Behind the main contactor of a 24 V truck, two fuses need feeding: one for the pump, one for the steering. Please design the conductor that joins the three terminals, 300 a year.

The terminals stand in one row at one height. From the pump fuse as datum, the steering fuse is at 30 mm and the main contactor at 72 mm. Each is an 18 mm post with an M8 × 20 screw and a 2 mm washer, and needs at least 9 mm of thread engaged. The units may sit up to 1 mm out of place. A cable lug 3.5 mm thick lies on top at the contactor and takes the traction current straight off.

The pump draws 130 A; steering draws 20 A, with peaks of 60 A. The next live posts are 42 mm beyond each end of the row, with lugs 20 mm wide. The air is damp at times.

Traction current leaves at the contactor's own lug, so the bar carries only pump and steering: 150 A steady and 190 A at peak.

A flat copper strip of 24 × 5 mm has 120 mm². Across a hole 70 mm² remain, which makes 2.1 A/mm² steady and 2.7 at peak, so it stays cool. Its width covers the 18 mm posts. With the 3.5 mm lug on top the stack is 8.5 mm thick, and the screw keeps 20 − 2 − 8.5 = 9.5 mm in the thread.

The holes are 10 mm for M8 screws, which takes up the 1 mm that a unit may be out of place. The ends run 12 mm past the outer holes, 96 mm in all, and leave 20 mm to the next lugs.

The outline is laser-cut with 4 mm corners and tumbled to take off burrs. Tin plating keeps the contact faces sound in damp air.

The part in OpenSCAD (millimetres):

```openscad
// Switched busbar.

$fn = 96;

SWITCHGEAR_X = [100, 130, 172];  // pump fuse, steering fuse, main
BUSBAR_W = 24;
BUSBAR_T = 5;
BUSBAR_HOLE = 10;  // the holes take up the places of the units
CORNER_R = 4;
eps = 0.01;

holes = [for (x = SWITCHGEAR_X) [x - SWITCHGEAR_X[0], 0]];

module pierce(d, points) {
    for (p = points)
        translate([p[0], p[1], -eps])
            cylinder(d = d, h = BUSBAR_T + 2 * eps);
}

module pad(x0, x1, y0, y1, r) {
    offset(r = r)
        offset(delta = -r)
            translate([x0, y0])
                square([x1 - x0, y1 - y0]);
}

difference() {
    linear_extrude(height = BUSBAR_T)
        pad(-BUSBAR_W / 2, holes[len(holes) - 1][0] + BUSBAR_W / 2, -BUSBAR_W / 2, BUSBAR_W / 2, CORNER_R);
    pierce(BUSBAR_HOLE, holes);
}
```
